Between a micro servo and the steering vane that it turns in an air duct sits this small connector, fitted to the servo on the bench and then pushed with it through a window 12.6 wide and 23.6 high, which reaches 5.8 above and 17.8 below the shaft axis. The servo's horn has a 6 mm hub and a 13 mm arm pointing down, 3.4 wide at its tip; its seating face lies 3.6 mm inward of the vane's outer end, and an M2 countersunk screw enters the shaft on its axis. The vane is an aerofoil of 41 span, 55.5 chord and 8.4 thickness with its nose 16.5 above the shaft; it carries 1.5 N sideways at mid-span and must come off later with a driver held across it. Four a year are wanted.

The window limits the height, so the piece begins as a block 21.5 mm high and 7 mm long, shaped as a slice of the vane's own aerofoil so that the surface runs on unbroken.

A pocket 3.6 mm deep takes the horn with 0.3 mm of play. The horn's arm transmits the torque, and the shaft screw only clamps; its head sinks into a 5 mm bore.

From the block a lap of half the vane's thickness runs inward to 19 mm from the outer end. One M2 screw crosses it 13 mm from that end, with its nut held in a hexagonal pocket, so the driver works from the side. Where the lap leaves the block, the vane's load bends it with 1.5 N x 13.5 mm = 20 N mm, under 1 MPa.

The pockets open on three sides and the lap bends across the span. No filament direction suits both, so it is PA12 from powder.

The model, in FreeCAD:

```python
"""Vane root. The horn keys it, and the horn screw clamps both to the spline before the servo goes in."""

import math
import FreeCAD as App
import Part
from FreeCAD import Vector

M2_CLEAR = 2.3
M2_SUNK_HEAD = 4.48
M2_NUT_AF = 4.0  # its printed pockets are no wider, so that they always stop the corners; the screw draws the nut in
PLAY = 0.3
RAIL_X = 68.4
SPLINE_END = 9
HORN_HUB = 6
HORN_ARM = 13
HORN_TIP = 3.4
HORN_WEB = 1.2
HORN_X = RAIL_X - SPLINE_END - HORN_WEB
VANE_X, SPAN, CHORD, NOSE, VANE_T, TAIL_T = 61.8, 41, 55.5, 16.5, 8.4, 0.9
VANE_BORE, VANE_WEB = 5, 2.6
ROOT_L, ROOT_Z, LAP_L, LAP_TOP = 7, (-16.5, 5), 19, -4  # the vane's root is a piece of its own that passes the servo's window, so that a straight driver reaches every screw
LAP_SCREW = (-13, -10)
LAP_NUT_Y = -1.6
OUTWARD = Vector(1, 0, 0)
INWARD = Vector(-1, 0, 0)


def aerofoil(chord, thickness, tail):
    """A NACA four-digit section with a blunt tail; its nose is at the origin, its tail toward -x."""
    stations = [(1 - math.cos(math.pi * k / 12)) / 2 for k in range(13)]
    half = [5 * (thickness - 0.3 * tail) * (0.2969 * math.sqrt(u) - 0.126 * u - 0.3516 * u**2 + 0.2843 * u**3 - 0.1036 * u**4) + tail * u / 2 for u in stations]
    upper, lower = ([Vector(-u * chord, side * h, 0) for u, h in zip(stations, half)] for side in (1, -1))
    spline = Part.BSplineCurve()
    spline.interpolate(upper[::-1] + lower[1:])
    return Part.Face(Part.Wire([spline.toShape(), Part.makeLine(lower[-1], upper[-1])]))


def horn(depth, grow=0):
    """Hub and arm of a servo horn, from x = 0 inward; the arm points along -z."""
    hub, tip = HORN_HUB / 2 + grow, HORN_TIP / 2 + grow
    corners = [(hub - 0.6, 0), (-hub + 0.6, 0), (-tip, -HORN_ARM), (tip, -HORN_ARM), (hub - 0.6, 0)]
    arm = Part.Face(Part.makePolygon([Vector(0, y, z) for y, z in corners])).extrude(INWARD * depth)
    hub_end = Part.makeCylinder(hub, depth, Vector(0, 0, 0), INWARD)
    tip_end = Part.makeCylinder(tip, depth, Vector(0, 0, -HORN_ARM), INWARD)
    return arm.multiFuse([hub_end, tip_end]).removeSplitter()


def vane_root_room():
    """What of the vane is its root: a block round the horn, and a lap of half the thickness."""
    low, high = ROOT_Z
    block = Part.makeBox(ROOT_L, 2 * VANE_T, high - low, Vector(-ROOT_L, -VANE_T, low))
    lap = Part.makeBox(LAP_L, VANE_T, LAP_TOP - low, Vector(-LAP_L, -VANE_T, low))
    return block.fuse(lap).removeSplitter()


# the root face is at x = 0, the shaft on the x axis
section = aerofoil(CHORD, VANE_T, TAIL_T)
section.Placement = App.Placement(Vector(0, 0, NOSE), App.Rotation(Vector(0, 1, 0), -90))
root = section.extrude(INWARD * SPAN).common(vane_root_room())
root = root.cut(horn(VANE_X - HORN_X, PLAY))

# horn screw, its head sunk from the inner side
seat = Vector(HORN_X - VANE_X - VANE_WEB - (VANE_BORE - M2_SUNK_HEAD) / 2, 0, 0)
root = root.cut(Part.makeCylinder(M2_CLEAR / 2, ROOT_L, seat, OUTWARD))
root = root.cut(Part.makeCone(VANE_BORE / 2, M2_CLEAR / 2, (VANE_BORE - M2_CLEAR) / 2, seat, OUTWARD))
root = root.cut(Part.makeCylinder(VANE_BORE / 2, ROOT_L, seat, INWARD))

# lap screw and its nut
lap_x, lap_z = LAP_SCREW
root = root.cut(Part.makeCylinder(M2_CLEAR / 2, 2 * VANE_T, Vector(lap_x, -VANE_T, lap_z), Vector(0, 1, 0)))
nut_r = M2_NUT_AF / 2 / math.cos(math.pi / 6)
corners = [Vector(lap_x + nut_r * math.cos(k * math.pi / 3), LAP_NUT_Y, lap_z + nut_r * math.sin(k * math.pi / 3)) for k in range(6)]
nut = Part.Face(Part.makePolygon(corners + corners[:1])).extrude(Vector(0, -VANE_T, 0))
root = root.cut(nut)

result = root.removeSplitter()
Part.show(result)
```
